Two depth cameras look out of a robot's nose, across each other. Their fields must overlap, so what counts most is that their angles stay true to one another.

Datum: the middle of four M3 standoffs, on the plane of their rear ends. They stand at ±30 across and ±21 up. Each camera is 90 x 25 x 25 mm, upright, and weighs 72 g. The centre of its back lies 12.1 mm ahead of the datum, 87.1 to the side and 3.3 below. It looks 26.8 degrees inward and 7.5 degrees up, and seen from straight ahead its top leans 6 degrees outward. Two M3 threads in its back are 45 mm apart along its length. Its 4 mm lead comes out of the back, 38 mm above the centre along the camera's length and 8 mm toward the robot's middle. The camera looks through a slot in a moulded wall 2.5 mm thick, and its nearest edge is half a millimetre off that wall.

The standoffs stand on a 2 mm plate, 14 to 16 mm ahead of the datum. Cameras and bracket may reach through its two openings, which run from 48 to 120 mm to each side, and from 50 mm below to 53 above.

A dust cover closes the space 6 mm behind the datum, 123 mm to each side, 56 mm above and 53 mm below. Its own standoffs pass at 43 below and 46 above the middle. We make 500 a year.

Both cameras go on one piece, so their angles come from two bends and not from how somebody tightens two brackets.

It is 2 mm 5052 aluminium, laser-cut, bent and powder-coated black. The middle lies flat on the standoffs' ends, and with 1.65 mm screw heads it stays within the 6 mm behind them. A wing folds forward by 28 degrees on each side. Each fold line leans 16 degrees from upright, so a single bend gives the inward turn and the upward tilt together, and the places of the camera's two screw holes set its lean; an upright fold would need a second bend for the tilt.

Because of that lean the middle is a trapezium, 110 mm wide at its foot and 145 at the top. At 60 mm high it passes between the cover's standoffs. The wings are 62 mm along the fold, enough for the camera's two screws with about 12 mm beyond the lower one and 6 beyond the upper, and 40 mm deep.

The wings are shorter at the top because of the cameras' leads. Along the fold, the middle of each lead lies 35.6 mm above the camera's centre. A wing that reached 34 mm up, as it does down, would end only 1.6 mm below that, and a 4 mm lead needs at least 2. So each fold ends 28 mm up, and the middle and the wing with it; the lead then passes 5.6 mm clear of the wing's edge.

CAD program (build123d, mm):

```python
"""Camera bracket. One wing behind each camera.

Forward is +x and up is +z; the datum, in the middle of the standoffs' rear ends, is at (566, 0, 125).
"""

import math
from build123d import *

SHEET = 2
CLEAR = {2.5: 2.9, 3: 3.4, 3.5: 3.9, 4: 4.5, 5: 5.5, 6: 6.6, 8: 9, 10: 11, 12: 13.5}  # clearance holes, ISO 273
INSERT_WALL = 2.5
CAMERA_AT, CAMERA_YAW, CAMERA_TILT = (607, 72, 126), 48, 8
CAMERA_TURN = 21  # behind its slot each camera is turned ahead, to 27 degrees of yaw: the two fields of 58 overlap
CAMERA = (25, 90, 25)
CAMERA_PITCH = 45
CAMERA_BRACKET_X, CAMERA_BRACKET_SCREWS = 566, [(y, z) for y in (-30, 30) for z in (104, 146)]
X = Vector(1, 0, 0)
Z = Vector(0, 0, 1)
CUT = Mode.SUBTRACT


def across(x):
    """Plane for end views (y, z); its normal points to +x."""
    return Plane.YZ.offset(x)


def polar(radius, degrees):
    return radius * math.cos(math.radians(degrees)), radius * math.sin(math.radians(degrees))


def outline(*points):
    """Face inside a closed line of points; a third number rounds that corner."""
    corners = []
    for k, point in enumerate(points):
        here = Vector(*point[:2])
        if len(point) < 3:
            corners.append([here])
            continue
        back, on = ((Vector(*points[j % len(points)][:2]) - here).normalized() for j in (k - 1, k + 1))
        half = math.acos(back.dot(on)) / 2
        leg, crown = point[2] / math.tan(half), point[2] / math.sin(half) - point[2]
        corners.append([here + back * leg, here + (back + on).normalized() * crown, here + on * leg])
    edges = []
    for corner, following in zip(corners, corners[1:] + corners[:1]):
        if len(corner) == 3:
            edges.append(Edge.make_three_point_arc(*corner))
        if (following[0] - corner[-1]).length > 1e-6:
            edges.append(Edge.make_line(corner[-1], following[0]))
    face = Face(Wire(edges))
    return face if face.normal_at().Z > 0 else -face


def flange(start, end, out, up, leg, thickness=SHEET, angle=90):
    """Bends a flange toward "up" from an edge of the face that lies inside the bend; leg is its flat length, or its outline."""
    start, edge = Vector(start), Vector(end) - Vector(start)
    hinge = Axis(start + up * thickness, out.cross(up))
    rim = Face(Wire.make_polygon([start, start + edge, start + edge - up * thickness, start - up * thickness]))
    revolve(rim, hinge, angle)
    shape = leg if isinstance(leg, list) else [(0, 0), (edge.length, 0), (edge.length, leg), (0, leg)]
    unbent = Face(Wire.make_polygon([start + edge.normalized() * s + out * t for s, t in shape]))
    add(Solid.extrude(unbent, -up * thickness).rotate(hinge, angle))


def drill(plane, points, diameter, depth, mode=CUT):
    """Round holes from a plane, against its normal."""
    add([Solid.make_cylinder(diameter / 2, depth, Plane(plane.from_local_coords(p), z_dir=-plane.z_dir)) for p in points], mode=mode)


def prism(plane, shape, height, mode=Mode.ADD, taper=0):
    """Extrudes a shape from a plane, along its normal (or against it, if the height is negative)."""
    extrude(plane * shape, abs(height), dir=plane.z_dir * math.copysign(1, height), mode=mode, taper=taper)


def camera_plane(side=1):
    """The outer face of the slotted wall that a camera looks through; the cameras look across each other and a little up."""
    level_part, rise = polar(1, CAMERA_TILT)
    out, inward = polar(level_part, CAMERA_YAW)
    normal = Vector(out, -side * inward, rise)
    return Plane((CAMERA_AT[0], side * CAMERA_AT[1], CAMERA_AT[2]), x_dir=Z.cross(normal), z_dir=normal)


def camera_back(side):
    """The camera's axis passes through the middle of its slot, and its nearer edge stays half a millimetre off the wall."""
    cosine, sine = polar(1, CAMERA_TURN)
    slot = camera_plane(side).offset(-INSERT_WALL / 2).location * Rot(0, side * CAMERA_TURN, 0)
    return Plane(slot).offset(-(INSERT_WALL / 2 + 0.5 + CAMERA[0] / 2 * sine) / cosine - CAMERA[2])


roots = {}
for side in (-1, 1):
    wing = camera_back(side)
    angle, run = wing.z_dir.get_angle(X), X.cross(wing.z_dir).normalized() * -side
    out = run.cross(X) * side
    fold = wing.origin - out * ((CAMERA_BRACKET_X - wing.origin.X) * wing.z_dir.X / wing.z_dir.dot(out)) + X * (CAMERA_BRACKET_X - wing.origin.X)
    root = fold - out * (SHEET * math.tan(math.radians(angle / 2)))
    roots[side] = (root - run * 34, root + run * 28, out, angle)  # shorter at the top, where the camera's lead passes
with BuildPart() as bracket:
    prism(across(CAMERA_BRACKET_X), outline(*[(p.Y, p.Z) for p in (roots[-1][0], roots[1][0], roots[1][1], roots[-1][1])]), -SHEET)
    for side, (low, high, out, angle) in roots.items():
        flange(low, high, out, X, 40, angle=angle)
        drill(camera_back(side), [(0, -CAMERA_PITCH / 2), (0, CAMERA_PITCH / 2)], CLEAR[3], SHEET)
    drill(across(CAMERA_BRACKET_X), CAMERA_BRACKET_SCREWS, CLEAR[3], SHEET)

result = bracket.part
```
